This piece ends the row of bellows on each digit of an exercise glove. One bellows pushes it toward the fingertip with up to 16 N, and nothing pushes back from the front, so it tends to tip forward over the nail.

Datum is the bellows' axis, 6 mm ahead of where its 15 mm folds end; y points to the fingertip. The neck, 8 mm in diameter and 3.5 long, reaches in from y = -6. It is closed by a plug 8 mm in diameter, whose shut end lies at y = 6 and must be held there. The plug slides in along the axis, and adhesive has to reach the neck.

The cloth lies 8.7 mm below the axis and may be pressed in by 0.3. A 2.8 mm stud enters from below at y = 0, 3.4 mm deep. The digit ends about 14 mm or more ahead of the datum, but only 6 mm ahead on the little finger. We need 100,000 a year.

The push acts 9 mm above the foot, so the foot's length matters more than strength. I use an injection-moulded ABS frame 12 mm long, 13 wide and 16.6 high. It pivots 5.6 mm from its centre, and 15.6 N then pulls on the stud with about 25 N. The socket for it is 3.6 mm deep, in a 4.8 mm boss.

A rounded tongue 1.4 mm thick reaches 4.8 mm beyond the front wall, over the nail. Its underside is 0.6 mm above the foot, so it stays clear of the cloth at rest and bears on it when the holder tips forward. It ends short of the fingertip except on the little finger, where it sticks out by about 4.6 mm; I accept that so that one piece serves all five digits.

Both end walls have an eye of 8.2 mm. The rear one takes the neck and the front one the plug's shut end, so both walls share the push. The sides are open for the adhesive, and two side cores form that window.

The model, in FreeCAD:

```python
"""Tip holder."""

import math

import FreeCAD as App
import Part
from FreeCAD import Vector

PLAY = 0.2                    # between mouldings, twice their tolerance
HOLDER_W, HOLDER_TOP, HOLDER_FOOT, HOLDER_WALL, HOLDER_R, HOLDER_DRAFT = 13, 7.6, 9, 1.5, 1.6, 0.6
TIP_L = 12
HOLDER_EDGE, PARTING_W, PARTING_H = 0.4, 0.3, 0.1      # the blend at its ends, and the seam across its middle
TIP_PLATE = 5                 # reaches over the fingernail
FOOT_BOSS_H = 4.4
STUD_D = 2.8
STUD_DEPTH = 3.4
NECK_D = 8
BOND_LINE = 0.05
EYE_D = NECK_D + PLAY
BOSS_D = 4.8

XZ = App.Rotation(Vector(1, 0, 0), 90)
YZ = App.Rotation(Vector(1, 1, 1), 120)


def rounded_rectangle(width, height, r, centre, rotation):
    """A wire around its centre, turned out of the XY plane."""
    x, y = width / 2, height / 2
    k = r * (1 - math.sqrt(0.5))
    corners = [
        (r - x, -y), (x - r, -y), (x - k, k - y),
        (x, r - y), (x, y - r), (x - k, y - k),
        (x - r, y), (r - x, y), (k - x, y - k),
        (-x, y - r), (-x, r - y), (k - x, k - y),
    ]
    p = [centre + rotation.multVec(Vector(a, b, 0)) for a, b in corners]
    edges = []
    for i in range(0, 12, 3):
        edges.append(Part.LineSegment(p[i], p[i + 1]).toShape())
        edges.append(Part.Arc(p[i + 1], p[i + 2], p[(i + 3) % 12]).toShape())
    return Part.Wire(edges)


def holder_window(length):
    """The two side cores that meet in a holder."""
    reach = HOLDER_W / 2 + 1
    width = length - 2 * HOLDER_WALL + 0.2
    height = HOLDER_TOP + HOLDER_FOOT - 2 * HOLDER_WALL + 0.2
    sections = []
    for x in (-reach, 0, reach):
        inset = (reach - abs(x)) * math.tan(math.radians(HOLDER_DRAFT))
        centre = Vector(x, 0, (HOLDER_TOP - HOLDER_FOOT) / 2)
        sections.append(rounded_rectangle(width - 2 * inset, height - 2 * inset, 0.8 - inset, centre, YZ))
    return Part.makeLoft(sections, True, True)


def holder_frame(length):
    """Parted across its middle. Its foot is glued to the cloth, and a stud from inside the glove keeps it from peeling off"""
    sections = []
    for y in (-length / 2, 0, length / 2):
        inset = abs(y) * math.tan(math.radians(HOLDER_DRAFT))
        centre = Vector(0, y, (HOLDER_TOP - HOLDER_FOOT) / 2)
        sections.append(rounded_rectangle(HOLDER_W - 2 * inset, HOLDER_TOP + HOLDER_FOOT - 2 * inset, HOLDER_R - inset, centre, XZ))
    frame = Part.makeLoft(sections, True, True)
    ends = [e for e in frame.Edges if abs(abs(e.CenterOfMass.y) - length / 2) < 0.001]
    frame = frame.makeFillet(HOLDER_EDGE, ends)

    centre = Vector(0, -PARTING_W / 2, HOLDER_TOP + PARTING_H - 3 * HOLDER_R / 2)
    parting = Part.Face(rounded_rectangle(HOLDER_W - PARTING_H, 3 * HOLDER_R, HOLDER_R - PARTING_H, centre, XZ))
    frame = frame.fuse(parting.extrude(Vector(0, PARTING_W, 0))).removeSplitter()
    frame = frame.cut(holder_window(length))

    boss = Part.makeCylinder(BOSS_D / 2, FOOT_BOSS_H - 1, Vector(0, 0, 1 - HOLDER_FOOT))
    frame = frame.fuse(boss).removeSplitter()
    sink = STUD_D / 2 + 0.3 + 1         # the 90 degree cone starts 1 below the foot
    frame = frame.cut(Part.makeCone(sink, 0, sink, Vector(0, 0, -HOLDER_FOOT - 1)))
    frame = frame.cut(Part.makeCylinder((STUD_D + BOND_LINE) / 2, STUD_DEPTH + PLAY, Vector(0, 0, -HOLDER_FOOT)))

    frame = frame.cut(Part.makeCylinder(EYE_D / 2, length, Vector(0, -length / 2, 0), Vector(0, 1, 0)))
    mouths = [e for e in frame.Edges if isinstance(e.Curve, Part.Circle)
              and abs(e.Curve.Radius - EYE_D / 2) < 0.01 and abs(e.Curve.Center.y) > length / 2 - 0.01]
    return frame.makeChamfer(0.3, mouths)


holder = holder_frame(TIP_L)

centre = Vector(0, TIP_L / 2 - 0.2, -HOLDER_FOOT + HOLDER_EDGE + 0.2)
ellipse = Part.Ellipse(centre + Vector(0, TIP_PLATE, 0), centre + Vector(-(HOLDER_W / 2 - HOLDER_R - 0.2), 0, 0), centre)
end = math.acos((TIP_L / 2 - 0.5 - centre.y) / TIP_PLATE)
plate = Part.Face(Part.Wire([
    Part.ArcOfEllipse(ellipse, 2 * math.pi - end, 2 * math.pi).toShape(),
    Part.ArcOfEllipse(ellipse, 0, end).toShape(),
    Part.LineSegment(ellipse.value(end), ellipse.value(2 * math.pi - end)).toShape(),
]))
holder = holder.fuse(plate.extrude(Vector(0, 0, HOLDER_WALL - 0.1))).removeSplitter()

result = holder
Part.show(result)
```
